In a metronome's bell selector, this piece must make each of a sliding bar's five settings felt, and hold it. The bar moves in a straight line and has round notches of 1.2 mm radius, 0.35 mm deep, at 3.5 mm pitch along one edge. With the working notch as datum, two M2 threads in the plate above lie 23 mm back along the bar, 5.5 and 11 mm outside its edge. The plate's underside is 0.1 mm above the bar, which is 2 mm thick. A player should need between 2 and 8 N to move the bar. The place is dry and indoors, the setting may change several times a day for years, and 2,000 are wanted a year.

A flat spring that bends in its own plane lies against the plate, level with the bar, and needs no forming. I cut it from 0.8 mm spring steel, then tumble and blacken it.

The nose has the notch's own 1.2 mm radius, so it seats without play. The arm is 0.9 mm wide and about 20 mm long, with rounded roots where it joins the pad and nose. That gives close to 3.9 N/mm.

It is cut so that the nose would stand 0.6 mm further in when free. Seated, it presses with 0.6 x 3.9 = 2.3 N. The notch's edge meets it at about 45° and the arm leans 10° to the bar, so moving the bar takes about 2 N one way and 2.8 N the other, plus friction. This is near the low limit and should be measured.

Lifted the full 0.95 mm, the arm sees 3.7 N x 20 mm / 0.108 mm³, about 680 MPa, which hardened spring steel bears. Two screws through the 6 mm wide pad stop it from turning once they are tight. Until then their 2.2 mm holes leave 0.2 mm of play over a 5.5 mm pitch, and the nose, 23 mm away, can shift 0.2 x 23 / 5.5 = 0.8 mm either way. That is more than its 0.6 mm of preload, and the spring itself pushes the pad to the slack side. So turn the pad toward the bar before tightening, until the bar takes 2 to 2.5 N the easier way. At 2.5 N the arm sees at most 800 MPa when lifted, which it also bears.

CAD program (CadQuery, mm):

```python
"""Detent.

The bar's notched edge lies on x = 17.5, with the working notch at y = -4.
The top face, at z = 0.8, lies against the plate.
"""

import cadquery as cq

M2_CLEAR = 2.2
LEAF_SPRING_T = 0.8
LEAF_PRELOAD = 0.6
SELECTOR_X = 13
SLIDE_W = 9
DETENT_Y, DETENT_R, DETENT_DEEP, DETENT_SCREWS = -4, 1.2, 0.35, [(23, -27), (28.5, -27)]


def leaf_spring(screws, root, nose, nose_r, width, thick=LEAF_SPRING_T):
    """A flat spring: a pad for two screws, a slender arm and a round nose."""
    first, second = cq.Vector(*screws[0]), cq.Vector(*screws[1])
    middle = (first + second) / 2
    pad_plane = cq.Plane(origin=middle, xDir=second - first, normal=(0, 0, 1))
    pad = cq.Workplane(pad_plane).slot2D((second - first).Length + 6, 6).extrude(thick)

    # the arm runs along x from the nose to the root
    along = cq.Vector(*root) - cq.Vector(*nose)
    arm_plane = cq.Plane(origin=cq.Vector(*nose), xDir=along, normal=(0, 0, 1))
    arm = (
        cq.Workplane(arm_plane)
        .center(along.Length / 2, 0)
        .slot2D(along.Length + width, width)
        .extrude(thick)
    )
    tip = cq.Workplane(arm_plane).circle(nose_r).extrude(thick)

    def on_arm_side(edge):
        return abs(abs(arm_plane.toLocalCoords(edge.Center()).y) - width / 2) < 1e-3

    return (
        pad.union(arm.union(tip))
        .edges("|Z")
        .filter(on_arm_side)
        .fillet(1)  # rounds the arm's roots
        .faces(">Z")
        .workplane(origin=(0, 0, 0))
        .pushPoints(screws)
        .hole(M2_CLEAR)
    )


x = SELECTOR_X + SLIDE_W / 2 + DETENT_R - DETENT_DEEP - LEAF_PRELOAD

result = leaf_spring(DETENT_SCREWS, (DETENT_SCREWS[0][0] - 1.5, DETENT_SCREWS[0][1] + 1.5), (x, DETENT_Y), DETENT_R, 0.9)
```
